The motor shaft of a handheld wire stripper carries the cutter head and must let the bared end in: a 3.0 mm wire reaches back to 2 mm ahead of the front bearing. From that bearing's front face, two 6 x 19 x 6 mm bearings start at 0 and 92 mm, a pressed-on fan spans 6 to 19.5, and moulded insulation, which carries the rotor, 19.5 to 92; the head's 6 mm socket reaches 21 mm ahead, has an M2.5 set screw at 17.5 and must slide off for service. It turns at 10,000 rpm, the wire pulls forward with up to 20 N, and a jam gives 0.12 N m; the tool works in indoor dust, and 5,000 are made a year.

Bearings, fan and insulation all fit a 6 mm shaft, so it is one straight bar, 118 mm long, that ends flush with the rear bearing. It is turned from 42CrMo4, hardened, and ground for the bearing fits.

On a smooth bar, only the press fit and the moulding's grip would keep fan and insulation from turning, and both can slacken with heat; in a jam the insulation's grip would have to hold 120 N mm / 3 mm = 40 N. So a straight knurl of 0.5 mm pitch, raised to 6.1 mm, runs from 13 to 35 mm behind the front bearing's front face: the fan is pressed over the first 6.5 mm of it, and the insulation is moulded round the rest. There its 38 ridges, about 0.15 mm high, press on the moulding with only 40 N / (38 × 0.15 mm × 15.5 mm) = 0.45 MPa. The knurl is rolled before hardening and left out of the grinding.

The front 19.5 mm is ground to 5.99 mm, so that the front bearing passes over it freely and the head slides on and off.

A 3.3 mm bore, 19 mm deep, takes the wire. Its drill point ends level with the bearing's front face, so the shaft is solid under the bearing. The mouth is countersunk.

A flat 5 mm long and 0.5 mm deep receives the set screw. A burr raised there stays below the round, and the head still comes off. The wall between flat and bore is 0.85 mm, the thinnest place behind the countersink. In a jam it sees about 120 N mm / (2 × 17 mm² × 0.85 mm) = 4 MPa of shear, which is very little for this steel.

CAD program (build123d, mm):

```python
"""Shaft, along x with its front toward -x; the front bearing's front face lies at x = 64."""

import math
from build123d import *

EDGE = 0.3
BEARING_XS = (64, 156)
BEARING_BORE = 6
BEARING_W = 6
SHAFT_X, SHAFT_END, HEAD_SEAT_D, SHAFT_FLAT, FLAT_L, SHAFT_BORE, SHAFT_BORE_X = 44, BEARING_XS[1] + BEARING_W, 5.99, 2.5, 5, 3.3, 63
KNURL_XS, KNURL_D, KNURL_RIDGES, KNURL_GROOVE = (77, 99), 6.1, 38, 0.22  # fan and insulation share one knurl; its V grooves are cut by the corners of squares of that side
HIGH = (Align.CENTER, Align.CENTER, Align.MAX)


def turned(*points):
    """A round body about x, from its outline (x, r)."""
    with BuildPart() as body:
        with BuildSketch():
            Polygon(*points, align=None)
        revolve(axis=Axis.X)
    return body.part


def rod(x0, x1, d):
    return Solid.make_cylinder(d / 2, x1 - x0, Plane((x0, 0, 0), x_dir=(0, 0, -1), z_dir=(1, 0, 0)))


def point(x, d, angle):
    """A countersink or drill point of that diameter at x; a negative angle points to -x."""
    return turned((x, 0), (x, d / 2), (x + d / 2 / math.tan(math.radians(angle / 2)), 0))


SHAFT_STEPS = [(SHAFT_X, BEARING_XS[0] - 0.5, HEAD_SEAT_D), (BEARING_XS[0] - 0.5, SHAFT_END, BEARING_BORE)]

with BuildPart() as shaft:
    add([rod(*step) for step in SHAFT_STEPS])
    rims = shaft.edges().filter_by(GeomType.CIRCLE)
    chamfer([rims.sort_by(Axis.X)[0], rims.sort_by(Axis.X)[-1]], EDGE)
    add(rod(*KNURL_XS, KNURL_D))
    with BuildSketch(Plane.YZ.offset(KNURL_XS[0])):  # straight knurl, rolled before hardening
        with PolarLocations(KNURL_D / 2, KNURL_RIDGES):
            Rectangle(KNURL_GROOVE, KNURL_GROOVE, rotation=45)
    extrude(amount=KNURL_XS[1] - KNURL_XS[0], mode=Mode.SUBTRACT)
    add([rod(SHAFT_X, SHAFT_BORE_X, SHAFT_BORE), point(SHAFT_BORE_X, SHAFT_BORE, 118), point(SHAFT_X, SHAFT_BORE + 2 * EDGE, 90)], mode=Mode.SUBTRACT)  # lets the wire in for a strip of 50
    with Locations((SHAFT_X, 0, -SHAFT_FLAT)):
        Box(2 * FLAT_L, BEARING_BORE, 2, align=HIGH, mode=Mode.SUBTRACT)

result = shaft.part
```
